Three bars hold the two end housings of a foil slitter's knife unit 315 mm apart, and 120 are needed a year. Measured from the unit's middle plane and its deck, one lies 60.5 to each side at 180 high and the third 60.5 to the outfeed side at 126.5 high; each housing has a 6.6 hole there, the knives sweep out to 50, and a 1.5 mm sheet hood must end flush with the housings at 70, held by M5 screws 95 either side of mid-length. The third bar is also the roof of a 7.5 mm slot above a guard edge 111 high, through which the strips leave, and M8 eye bolts 120 either side of mid-length in the upper two lift the whole unit, about 70 kg.

One piece serves all three places, so it has every hole that any of them needs. It is sawn from square C45 bar, milled to 315, drilled, tapped and nickel plated. Equal lengths keep the housings parallel.

A square section of 16 suits the room. The inner face lies at 52.5, 2.5 clear of the knives' sweep, and the outer one at 68.5, so that the 1.5 hood ends flush at 70. The third bar's flat underside lies at 118.5, which leaves the slot of 7.5 over the guard.

Each end has an M6 thread 14 deep. The M5 holes run crosswise and the M8 holes upright, 25 apart along the bar, so they don't meet. In lifting, two of the four eye bolts may carry the whole load, 700 / 2 = 350 N each, 37.5 from the bar's end. At the M8 hole, where 8 of the width is left, that gives at most 350 × 37.5 / (8 × 16² / 6) = 38 MPa, which is low for C45.

The part in build123d (millimetres):

```python
"""Tie bar."""

from build123d import *

def grid(us, vs):
    return [(u, v) for v in vs for u in us]


def both(size, middle=0):
    return (middle - size, middle + size)


PITCH = {3: 0.5, 4: 0.7, 5: 0.8, 6: 1, 8: 1.25, 10: 1.5}
CORE = {3: 2.5, 4: 3.3, 5: 4.2, 6: 5, 8: 6.8, 10: 8.5}
HOUSING_T = 30
HOUSING_YS = (-330, 15)
CASSETTE_GAP = HOUSING_YS[1] - HOUSING_YS[0] - HOUSING_T
TIE = 16
EYE_HOLES = grid([0], both(120))  # four M8 eye bolts in the tie bars lift the cassette with its deck
HOOD_SCREWS = both(95)
CUT = Mode.SUBTRACT
UNDER = (Align.CENTER, Align.CENTER, Align.MAX)


def up(x=0, y=0, z=0, spin=0):
    return Pos(x, y, z) * Rot(0, 0, spin)


def front(x=0, y=0, z=0, spin=0):
    return Pos(x, y, z) * Rot(90, 0, 0) * Rot(0, 0, spin)


def back(x=0, y=0, z=0, spin=0):
    return up(x, y, z, 180) * front(spin=spin)


def left(x=0, y=0, z=0, spin=0):
    return up(x, y, z, -90) * front(spin=spin)


def ups(points, z):
    return [up(x, y, z) for x, y in points]


def holes(places, diameter, depth):
    with Locations(*places):
        Cylinder(diameter / 2, depth, align=UNDER, mode=CUT)


def blind(places, diameter, depth):
    holes(places, diameter, depth)
    with Locations(*[place * Pos(0, 0, -depth) for place in places]):
        Cone(0, diameter / 2, 0.3 * diameter, align=UNDER, mode=CUT)


def tapped(places, thread, depth):
    blind(places, CORE[thread], depth + 2 * PITCH[thread])
    holes(places, thread, depth)


with BuildPart() as bar:
    Box(TIE, CASSETTE_GAP, TIE)
    tapped([front(y=-CASSETTE_GAP / 2), back(y=CASSETTE_GAP / 2)], 6, 14)
    holes([left(-TIE / 2, y) for y in HOOD_SCREWS], 5, TIE)  # M5
    holes(ups(EYE_HOLES, TIE / 2), 8, TIE)  # M8

result = bar.part
```
